This is the right front corner of a bombe chest, from floor to top, leg included. Datum: centre line, neck face, floor.

- Top board at z = 760. A 25 mm glide, 3 mm thick, goes under the foot, centred at y = -30 or further forward against tipping.
- Drawer fronts beside it set the face: y = 0 at the neck, -34 around z = 500. Its inner flank is x = 444 at the neck, 479 around z = 510.
- Long rails meet that flank at z = 302–322, 504–524 and 735–760, from y = 26, -18 and 3 backwards.
- Two side rails, 40 high, x = 433–500, butt against y = 66 at z = 400 and 615. Each brings 400 N and 25 N·m of twist.
- A 9 mm side panel lies 6 mm inside the outer flank: x = 516 at the neck, 550 at the bulge. It runs from the top board down to z = 262, measured at that flank.

The foot takes 520 N. We need 300 a year, painted.

Post and leg are one piece of pine, because a joint at the ankle would have to carry the foot's bending. The blank is glued up, about 117 x 116 x 757 mm, with the grain along the leg. It is routed from two sides, joints first while the faces are flat.

The foot is 37 x 32 mm and centred at y = -34. Bending from 520 N, both ways together, peaks at about 2.1 MPa in the lower leg.

Each side rail gets a mortise 20.2 x 40.2 mm and 30 deep, which takes the twist on its cheeks. Its corners are relieved so that a square tenon seats without chiselling. The panel's groove is 10 mm deep and 9.6 wide, with nearly all the play on the hidden side. The long rails get two 8 mm dowel holes each, 21 mm deep. The long edges of the face are eased by 2 mm.

CAD program (CadQuery, mm):

```python
"""Right front post. A corner post with its leg; hand is 1 on the right and -1 on the left."""

import math

import cadquery as cq

CASE_TOP = 760
NECK, BULGE = 516, 550  # half widths
SWELL = 34  # of the front beyond the neck
REAR = 538
TOE, FOOT_L = -50, 32  # the front feet stand well forward, against tipping
EASE_R = 2  # eased edges
GLIDE_H = 3
GLIDE_WEB = 2
FRONT_POST_BACK = 66
OUTER = [(NECK, CASE_TOP, 0), (NECK, 677, 75), (BULGE, 562, 350), (BULGE, 410, 500), (471, 174, 475), (510, GLIDE_H, 0)]
INNER = [(444, CASE_TOP, 0), (444, 664, 75), (479, 560, 200), (479, 461, 260), (445, 335, 150), (421, 180, 520), (473, GLIDE_H, 0)]
FACE = [(0, CASE_TOP, 0), (0, 674, 75), (-SWELL, 580, 300), (-SWELL, 430, 380), (30, 195, 520), (TOE, GLIDE_H, 0)]  # depths
FRONT_HEEL = [(FRONT_POST_BACK, CASE_TOP, 0), (FRONT_POST_BACK, 165, 380), (TOE + FOOT_L, GLIDE_H, 0)]
FIT = 0.2
DOWEL_D = 8
DOWEL_EDGE = 10
DOWEL_HOLE = 21
TENON_T, MORTISE_DEPTH, RELIEF_R, RELIEF_IN = 20, 30, 3.5, 2.4
SMALL = (3, 20)  # countersunk wood screw
PILOT = {SMALL: 2.1}
PILOT_OVER = 0.5
VENEERS, VENEER_T = 9, 1  # of a side panel
PANEL_T, PANEL_PLAY, PANEL_SETBACK, PANEL_GROOVE, PANEL_FOOT = VENEERS * VENEER_T, 0.6, 6, 10, 262
TENON_X, SIDE_RAIL_H = 490, 40
GAP = 2
FRONT_BACK, REBATE_Y = 24, -20  # flat back of the drawer fronts, and the rebate of the upper one
RAIL_T, TOP_RAIL_T = 20, 25
RAIL_Z = {"top": CASE_TOP - TOP_RAIL_T, "middle": 504, "bottom": 302}
RAIL_H = {"top": TOP_RAIL_T, "middle": RAIL_T, "bottom": RAIL_T}
RAIL_EDGE = {"top": 3, "middle": REBATE_Y + GAP, "bottom": FRONT_BACK + GAP}
SLIDE_Z = {"upper": 615, "lower": 400}  # near the middle of the drawer sides, which swell both ways from there


def curve(corners, inset):
    """Points of a line set in from corners and rounded at each: its ends, and the start, middle and end of every arc."""
    points = [cq.Vector(x, z) for x, z, _ in corners]
    ways = [(b - a).normalized() for a, b in zip(points, points[1:])]

    def aside(way):
        return cq.Vector(way.y, -way.x) * inset

    line = [points[0] + aside(ways[0])]
    for point, (_, _, r), way, turned in zip(points[1:-1], corners[1:-1], ways, ways[1:]):
        half = way.getAngle(turned) / 2
        reach = r * math.tan(half)
        middle = point + (turned - way).normalized() * (r / math.cos(half) - r)
        line += [
            point - way * reach + aside(way),
            middle + aside((way + turned).normalized()),
            point + turned * reach + aside(turned),
        ]
    return line + [points[-1] + aside(ways[-1])]


def draw(sketch, line):
    """Continue a sketch along the points of a curve."""
    points = [(p.x, p.y) for p in line]
    for i in range(1, len(points) - 1, 3):
        sketch = sketch.lineTo(*points[i]).threePointArc(points[i + 1], points[i + 2])
    return sketch.lineTo(*points[-1])


def across(corners, z):
    """Where a straight stretch of a curve lies at height z."""
    (x0, z0, _), (x1, z1, _) = next((a, b) for a, b in zip(corners, corners[1:]) if b[1] <= z <= a[1])
    return x0 + (x1 - x0) * (z - z0) / (z1 - z0)


def between(one, other):
    """The area between two curves."""
    corners = one + other[::-1]
    points = [(x, z) for x, z, _ in corners]
    area = cq.Sketch().polygon(points + points[:1])
    for x, z, r in corners:
        if r:
            area = area.vertices(cq.selectors.NearestToPointSelector((x, z, 0))).fillet(r).reset()
    return area


def pilot_depth(screw, through):
    return screw[1] - through + PILOT_OVER


def dowel_places(level):
    """Middles of the two dowels at the right-hand end of a front rail."""
    z = RAIL_Z[level] + RAIL_H[level] / 2
    return [(across(INNER, z), y, z) for y in (RAIL_EDGE[level] + DOWEL_EDGE, FRONT_POST_BACK - DOWEL_EDGE)]


def foot_place():
    return (OUTER[-1][0] + INNER[-1][0]) / 2, (FACE[-1][0] + FRONT_HEEL[-1][0]) / 2, GLIDE_H


def panel_groove():
    """The panel is glued to its outer flank; the play lies behind, out of sight."""
    corners = [(NECK, CASE_TOP + PANEL_T, 0), *OUTER[1:4], (across(OUTER, PANEL_FOOT), PANEL_FOOT, 0)]
    middle = PANEL_SETBACK + (PANEL_T + PANEL_PLAY - FIT) / 2
    width = PANEL_T + PANEL_PLAY
    down = curve(corners, middle - width / 2)
    up = curve(corners, middle + width / 2)[::-1]
    sketch = cq.Workplane("XZ", origin=(0, FRONT_POST_BACK, 0)).moveTo(down[0].x, down[0].y)
    sketch = draw(sketch, down).tangentArcPoint((up[0].x, up[0].y), relative=False)
    return draw(sketch, up).close().extrude(PANEL_GROOVE)


def mortise(z):
    """Its corners are relieved, so that the square tenon seats and sets the height of the slide."""
    width, height = TENON_T + FIT, SIDE_RAIL_H + FIT
    return (
        cq.Workplane("XZ", origin=(TENON_X, FRONT_POST_BACK, z))
        .rect(width, height)
        .extrude(MORTISE_DEPTH)
        .rarray(width - 2 * RELIEF_IN, height - 2 * RELIEF_IN, 2, 2)
        .circle(RELIEF_R)
        .extrude(MORTISE_DEPTH)
    )


hand = 1

side_view = cq.Workplane("YZ").placeSketch(between(FACE, FRONT_HEEL)).extrude(2 * BULGE)
post = (
    cq.Workplane("XZ", origin=(0, REAR, 0))
    .placeSketch(between(INNER, OUTER))
    .extrude(2 * REAR)
    .intersect(side_view)
)

# ease the long edges of the curved face
post = (
    post.faces()
    .filter(lambda f: f.normalAt().y < -0.5)
    .edges()
    .filter(lambda e: abs(e.startPoint().z - e.endPoint().z) > 0.01)
    .fillet(EASE_R)
)

post = post.cut(panel_groove())
for z in SLIDE_Z.values():
    post = post.cut(mortise(z))

for level in RAIL_Z:
    for place in dowel_places(level):
        post = post.cut(cq.Workplane("YZ", origin=place).circle(DOWEL_D / 2).extrude(DOWEL_HOLE, both=True))

post = post.cut(
    cq.Workplane("XY", origin=foot_place()).circle(PILOT[SMALL] / 2).extrude(pilot_depth(SMALL, GLIDE_WEB))
)

result = post if hand > 0 else post.mirror("YZ")
```
